A fine filter in an air shower is clamped against its seat by bars on four M8 studs. Tightened too far, the nuts crush its gasket; too little, and it leaks. We want a stop on each stud, so that the fitter simply tightens until the bar won't move.

Take the seat's face and the stud's axis as datum. The filter's frame is 69 thick. Its gasket is 6 thick and should end up at 4. The bar above has a 10 mm hole for the stud. A sheet angle that supports the filter stands upright 10 from the stud's axis, which limits the width there.

The load is whatever the nut can put into the stud. The part sits on the filter's clean side, where nothing may flake or rust, and is slipped on by hand at each filter change. Yearly need: 2400.

The stop's length decides the seal: 69 of frame plus 4 of squeezed gasket makes 73. Once the bar touches it, more torque only loads the stud and this part, and the gasket keeps its squeeze of a third.

A tube round the stud does this with no other feature, so I saw it from stock, 16 across with a 3 mm wall. The bore of 10 slips easily over an M8 thread. The outside leaves 2 to the sheet angle, and it is wide enough to carry the bar round its 10 mm hole.

An overtightened nut must not shorten it. The tube has 122 mm² of metal, against 37 mm² in an M8 thread, so the stud gives way first.

It stands in filtered air, so it is stainless 304, passivated. The sawn ends are tumbled, because a burr would make the tube too long and could break off on the clean side.

The model, in build123d:

```python
"""Filter spacer."""

from build123d import *

SEAT_X = 22.5
HEPA_T = 69
HEPA_GASKET_SET = 4
BAR_X = SEAT_X - HEPA_GASKET_SET - HEPA_T
SPACER_D, SPACER_WALL = 16, 3  # tubes on the studs stop the fixing bars when the gasket is squeezed by a third
CUT = Mode.SUBTRACT


def disc(outside, bore=0, holes=(), d=0):
    with BuildSketch() as outline:
        Circle(outside / 2)
        if bore:
            Circle(bore / 2, mode=CUT)
        if holes:
            with Locations(*holes):
                Circle(d / 2, mode=CUT)
    return outline.sketch


with BuildPart() as part:
    extrude(disc(SPACER_D, SPACER_D - 2 * SPACER_WALL), SEAT_X - BAR_X)

result = part.part
```
